This wheel carries a crane carriage and keeps it on its rail. The wheels on the opposite rail don't guide.

- Rail: flat steel bar, 50 mm wide and 40 mm high, welded to a flange. The axle runs 125 mm above the rail.
- Sideways play on the rail: at most 6 mm each way.
- Axle seat: 65.07 mm in diameter, with a 72 mm collar at one end of the hub.
- Key: 18 x 11 x 90 mm, sunk 7 mm into the axle. The axle may drive the wheel.
- The carriage's side plates stand 120 mm apart, with the wheel between them.
- Load: 52 kN, rolling at up to 10 m/min, outdoors or in spray.
- Sixteen a year.

A 125 mm axle height fixes the tread at 250 mm. Everything round is turned from 42CrMo4, a strong steel for a tread that rolls on a bare bar; the keyway is cut afterwards.

- **Contact:** 52 kN on a 50 mm line gives 0.418 x √(52,000 x 210,000 / (50 x 125)) = 553 MPa of contact pressure.
- **Flanges:** two of them, 280 mm in diameter, stand 60 mm apart at the tread. That leaves 5 mm a side on the rail. They reach 15 mm down, well clear of the beam's flange. Their inner faces lean 10 degrees, to lead the wheel back without a sharp rub.
- **Hub:** 116 mm long, so it keeps 2 mm from each side plate. The 65 mm bore presses on to the seat.
- **Keyway:** 4.4 mm deep beyond the bore, which leaves 0.4 mm over the key.

The part in FreeCAD (millimetres):

```python
"""Guide wheel."""

import math
import FreeCAD as App
import Part
from FreeCAD import Vector


def pair(half, middle=0):
    return (middle - half, middle + half)


WHEEL_D, WHEEL_FLANGE_D, WHEEL_W, WHEEL_HUB_D, WHEEL_HUB_W = 250, 280, 100, 110, 116
GUIDE_TREAD = 60
FLANGE_TAPER = 10
WHEEL_BORE = 65
WHEEL_KEY = (90, 18, 11, 7)


def block(xs, ys, zs):
    """A block between these bounds."""
    return Part.makeBox(xs[1] - xs[0], ys[1] - ys[0], zs[1] - zs[0], Vector(xs[0], ys[0], zs[0]))


def turned(profile):
    """A piece turned about Z through (radius, z), anticlockwise."""
    points = [Vector(r, 0, z) for r, z in profile]
    section = Part.Face(Part.makePolygon(points + points[:1]))
    return section.revolve(Vector(0, 0, 0), Vector(0, 0, 1), 360)


tread_w = GUIDE_TREAD

bore, hub, tread, flange = WHEEL_BORE / 2, WHEEL_HUB_D / 2, WHEEL_D / 2, WHEEL_FLANGE_D / 2
flare = (flange - tread) * math.tan(math.radians(FLANGE_TAPER))
face = [
    (bore, WHEEL_HUB_W / 2 - 1),
    (bore + 1, WHEEL_HUB_W / 2),
    (hub, WHEEL_HUB_W / 2),
    (hub + 8, WHEEL_W / 2),
    (flange - 3, WHEEL_W / 2),
    (flange, WHEEL_W / 2 - 3),
    (flange, tread_w / 2 + flare),
    (tread, tread_w / 2),
]
blank = turned([(r, -z) for r, z in face] + face[::-1])
_, width, height, depth = WHEEL_KEY
part = blank.cut(block((0, bore + height - depth + 0.4), pair(width / 2), pair(WHEEL_HUB_W)))

result = part
Part.show(result)
```
